Both ends of a robot arm's first stage need a head piece; one design should serve top and bottom, where it is turned over about x. Origin: the stage's axis at its end face; z points away from the stage.

- Stage: 84 (x) by 36 mm, with M8 threads at (33, ±9) and 6 mm dowels at (13, ±10).
- Drive belt, 8 mm pitch, 30 wide, centred at x = 24. It ends on the front, its tooth side 25 mm from the axis, and pulls up to 2.4 kN. A clamp plate centred on it, 49 (x) by 56 by 8 mm, holds it with six M4 screws: two rows 41 mm apart, at 18 mm pitch along the belt.
- Second belt, 25 wide, turns round an idler at x = -19: 50 mm across, rims 54, 34 wide, 1 mm shims, on a 15 mm pin 52 long. Its tooth tips run 25 mm either side of the axis. Load 1.6 kN.
- Two 32 mm bumpers with 10 mm M8 studs at (67, ±18), facing the stage, their seats at z = 43. Together they take 16 kN.
- Behind, another stage passes at 48 mm.
- 600 a year.

Turning the piece over swaps front and back, so I give both faces the same seven tooth grooves and clamp threads. One milled 6061-T6 block then fits either end.

The block is 63 mm high. A 36 mm slot takes idler and shims, with the pin at z = 33, so the rims clear the slot's floor by 1 mm and the belt stays inside the top. Beside the slot both faces are cut back by 3 mm, which keeps them off the second belt's teeth. Both lugs are reamed in line from one side. A set screw holds the pin, and a 5.5 mm hole behind it lets it be pushed out.

The bumpers sit on an ear 20 mm thick and 68 mm wide. 16 kN at 18 mm from its root, where the block is 50 mm wide, gives 86 MPa. The same blow tries to pry the block off its stage. The slot's 5 mm floor is too thin to bear on the stage's far edge, so the block tips about the slot's wall at x = -1. With levers of 68 and 34 mm that puts about 16 kN on each M8, only just below the 17 kN preload of a class 8.8 screw, so they need a torque wrench. Should the joint still open for a moment, their proof load is 21 kN. Dowels fix its place on the stage.

The model, in FreeCAD:

```python
"""Stage end. Head and foot of the first stage: a fork for the doubling belt's idler, teeth for the lift belt's end, and an ear for two bumpers."""

import math
import FreeCAD as App
import Part
from FreeCAD import Vector


def row(first, pitch, count):
    return [first + pitch * k for k in range(count)]


def shifted(points, u, v):
    return [(a + u, b + v) for a, b in points]


def sides(points):
    """The points and their mirror images in the first coordinate."""
    return [(s * u, v) for s in (-1, 1) for u, v in points]


PITCH = {3: 0.5, 4: 0.7, 5: 0.8, 6: 1, 8: 1.25, 10: 1.5, 12: 1.75, 16: 2, 20: 2.5}
CLEARANCE = {3: 3.4, 4: 4.5, 5: 5.5, 6: 6.6, 8: 9, 10: 11, 16: 18, 20: 22}
COUNTERBORE = {4: 8, 5: 10, 6: 11, 8: 15, 20: 33}
SLIP = 0.02
BEARING_BORE = 15
WIDE_BELT = 30
WIDE_PITCH = 8
WIDE_TOOTH = 3.4
WIDE_GROOVE = 5.6
TIP_ROOM = 0.1
IDLER_W = 34
SHIM_T = 1
FORK_GAP = IDLER_W + 2 * SHIM_T
LEAD_IN = 0.5
BUMPER_STUD = 10
FORK_W = 52
COLUMN_W = 84
COLUMN_PORTS, COLUMN_DOWELS = [(33, -9), (33, 9)], [(13, -10), (13, 10)]
END_H, END_D, END_RIGHT, END_RELIEF, END_PIN_Z, END_FLOOR = 63, 50, 49, 3, 33, 5
EAR_X, EAR_W, EAR_Z, END_BUMPERS = 83, 68, 43, [(67, -18), (67, 18)]
END_LOCK_X = 4.5
LIFT_BELT_X = 24
DOUBLER_X = -19
LIFT_CLAMP_HOLES = sides([(20.5, z) for z in (-18, 0, 18)])
WAYS = {"X": Vector(1, 0, 0), "Y": Vector(0, 1, 0), "Z": Vector(0, 0, 1)}


def point(axis, at, u, v):
    """u and v are the other two coordinates, in the order x, y, z."""
    return {"X": Vector(at, u, v), "Y": Vector(u, at, v), "Z": Vector(u, v, at)}[axis]


def block(x0, x1, y0, y1, z0, z1):
    corner = Vector(min(x0, x1), min(y0, y1), min(z0, z1))
    return Part.makeBox(abs(x1 - x0), abs(y1 - y0), abs(z1 - z0), corner)


def holes(axis, d, start, end, points=((0, 0),)):
    return [Part.makeCylinder(d / 2, abs(end - start), point(axis, min(start, end), *p), WAYS[axis]) for p in points]


def blind_threads(axis, m, mouth, end, points=((0, 0),)):
    """Tapped from the mouth to the end, and drilled three pitches further."""
    return (holes(axis, m, mouth, end, points)
            + holes(axis, m - PITCH[m], end, end + math.copysign(3 * PITCH[m], end - mouth), points))


def counterbores(axis, m, mouth, end, points):
    return (holes(axis, CLEARANCE[m], mouth, end, points)
            + holes(axis, COUNTERBORE[m], mouth, mouth + math.copysign(m + 0.5, end - mouth), points))


def seats(axis, d, mouth, end, points=((0, 0),)):
    """Bored or reamed seats with a lead-in."""
    way = WAYS[axis] * math.copysign(1, end - mouth)
    return (holes(axis, d, mouth, end, points)
            + [Part.makeCone(d / 2 + LEAD_IN, d / 2, LEAD_IN, point(axis, mouth, *p), way) for p in points])


def dowel_seats(axis, d, mouth, end, points):
    """Blind reamed holes; the drill goes 0.5 further."""
    return (seats(axis, d, mouth, end, points)
            + holes(axis, round(d) - 0.2, end, end + math.copysign(0.5, end - mouth), points))


FORK_PIN_L = FORK_W

half, deep, slim, teeth = COLUMN_W / 2, END_D / 2, END_D / 2 - END_RELIEF, WIDE_BELT / 2 + 1
end = block(-half, END_RIGHT, -deep, deep, 0, END_H)
end = end.fuse(block(END_RIGHT, EAR_X, -EAR_W / 2, EAR_W / 2, EAR_Z, END_H)).removeSplitter()

cuts = [block(DOUBLER_X - FORK_GAP / 2, DOUBLER_X + FORK_GAP / 2, -deep, deep, END_FLOOR, END_H)]
for s in (-1, 1):
    root = s * (deep - WIDE_TOOTH - TIP_ROOM)
    cuts.append(block(-half, DOUBLER_X + FORK_GAP / 2, s * slim, s * deep, 0, END_H))
    cuts.append(block(-half, END_RIGHT, root, s * deep, 0, 2.5))  # for the first free tooth
    for z in row(END_H / 2 - 3 * WIDE_PITCH, WIDE_PITCH, 7):
        groove = block(LIFT_BELT_X - teeth, LIFT_BELT_X + teeth, root, s * deep, z - WIDE_GROOVE / 2, z + WIDE_GROOVE / 2)
        cuts.append(groove.makeFillet(1.6, [e for e in groove.Edges if e.BoundBox.YLength > 1]))
    cuts += blind_threads("Y", 4, s * deep, s * (deep - 10), shifted(LIFT_CLAMP_HOLES, LIFT_BELT_X, END_H / 2))
cuts += seats("X", BEARING_BORE + SLIP, -half, FORK_PIN_L + 0.5 - half, [(0, END_PIN_Z)])
cuts.append(Part.makeCone(7.4, 2, 3.2, Vector(FORK_PIN_L + 0.5 - half, 0, END_PIN_Z), WAYS["X"]))  # the drill's point
cuts += holes("X", 5.5, 0, END_RIGHT, [(0, END_PIN_Z)])  # to push the pin out
cuts += holes("Z", 4, END_PIN_Z, END_H, [(END_LOCK_X, 0)])
cuts += counterbores("Z", 8, END_H, 0, COLUMN_PORTS)
cuts += dowel_seats("Z", 6 + SLIP, 0, 11, COLUMN_DOWELS)
cuts += blind_threads("Z", 8, EAR_Z, EAR_Z + BUMPER_STUD + 2, END_BUMPERS)

for tool in cuts:
    end = end.cut(tool)

result = end.removeSplitter()
Part.show(result)
```
